Design one soft part that holds a suction fan in its duct, keeps its hum out of the housing, and seals it against a dust bin that is pushed down past it by hand.

Datum: the fan's inlet face, on its axis, positive toward its motor.
- Fan: 48 mm across, 52 mm long, inlet opening 28 mm. The last 8 mm must stay free for the exhaust.
- Duct: begins at 2 mm with an end face 2.2 mm wide. Its bore narrows from 52.2 mm to 51.4 mm at 42 mm.
- Bin: a flat wall with a 32 mm outlet on the same axis, between 4.1 mm (top) and 4.5 mm (bottom) in front of the fan. Its lower edge has a 1.2 mm chamfer, which leads it past the seal.

The fan turns at 90,000 rpm, gets warm, and draws up to 27 kPa. One per robot, 200,000 a year.

Silicone keeps its softness in the fan's warmth, and it stretches enough to be pulled off a core, so the whole boot is pressed in one piece.

Its sleeve reaches 42 mm along the fan and stops short of the exhaust. The inside is 47.5 mm, stretched onto the 48 mm fan. Outside, twelve lengthwise ribs, 3 mm wide and 1.2 mm high, bear on the duct. They taper with it and are about 0.4 mm larger across as moulded, and 0.85 mm once stretched on the fan, so that the fan is gripped all round and touches nothing hard. A plain sleeve of that size wouldn't go in: silicone gives way but doesn't lose volume, and the sleeve would hold 21 to 25% more of it than the gap between fan and duct has room for. With the ribs it fills at most 76% of the gap, and the squeezed silicone goes between them. A ramp at the end of each rib leads it into the duct, and the sleeve is wetted with alcohol to slide in, as dry silicone would stick. A flange of 55.2 mm lies on the duct's end face and sets the depth. In front the boot turns in over the fan's rim and leaves 36 mm open for the air.

The seal is a lip on that front face. It reaches 5.05 mm forward, so the bin bends it by 0.5 to 1 mm, and the wall's slant doesn't matter. The lip flares outward: under suction, the higher pressure outside pushes it against the bin. It is soft enough to give way when the bin slides down.

The part in build123d (millimetres):

```python
"""Fan boot."""

from functools import cache
from math import acos, sin, tan
from build123d import *

BIN_Y = (-36, 70.5)
FAN_Y = -40
FAN_D = 48


def face_of(edges):
    face = Face(Wire(edges))
    return face if face.normal_at().Z > 0 else -face


def chained(runs):
    """A face from runs of one point (a corner) or three (an arc), joined by lines."""
    edges = []
    for run, after in zip(runs, runs[1:] + runs[:1]):
        if len(run) == 3:
            edges.append(Edge.make_three_point_arc(*run))
        if (Vector(run[-1]) - Vector(after[0])).length > 1e-6:
            edges.append(Edge.make_line(run[-1], after[0]))
    return face_of(edges)


def outline(*corners):
    """A polygon of corners (x, y) or (x, y, radius)."""
    spots, runs = [Vector(*c[:2]) for c in corners], []
    for k, (spot, corner) in enumerate(zip(spots, corners)):
        if len(corner) == 2 or not corner[2]:
            runs.append([spot])
            continue
        back, on = (spots[k - 1] - spot).normalized(), (spots[(k + 1) % len(spots)] - spot).normalized()
        half, r = acos(back.dot(on)) / 2, corner[2]
        runs.append([spot + back * (r / tan(half)), spot + (back + on).normalized() * (r / sin(half) - r), spot + on * (r / tan(half))])
    return chained(runs)


def turned(*profile, at=(0, 0), along="z", arc=None):
    """A profile of (radius, height) corners, or a sketch, revolved about an axis."""
    section = Plane.XZ * (profile[0] if len(profile) == 1 else outline(*profile))
    solid = Solid.revolve(section, arc[1] - arc[0] if arc else 360, Axis.Z).rotate(Axis.Z, arc[0] if arc else 53)
    return solid.moved({"z": Location((*at, 0)), "y": Location((at[0], 0, at[1]), (-90, 0, 0)), "x": Location((0, *at), (0, 90, 0))}[along])


@cache
def make_fan_boot():
    """About the fan's axis, from the fan's inlet; its lip seals on the bin."""
    r, reach = FAN_D / 2, BIN_Y[0] - FAN_Y + 1.05
    with BuildPart() as boot:
        add(turned((r - 0.25, 42), (r + 0.65, 42), (r + 1.1, 2), (r + 3.6, 2), (r + 3.6, 0), (r + 1, -1.6), (20, -1.6), (21.5, -reach), (20.2, -reach), (18, -1.6), (18, 0), (r - 0.25, 0)))
        # ribs that the duct squeezes, with room between them for the silicone, and a ramp at their ends
        add([turned((r + 0.4, 1), (r + 2.31, 1), (r + 1.87, 40), (r + 0.4, 41.5), arc=(a - 3.3, a + 3.3)) for a in range(0, 360, 30)])
    return boot.part


result = make_fan_boot()
```
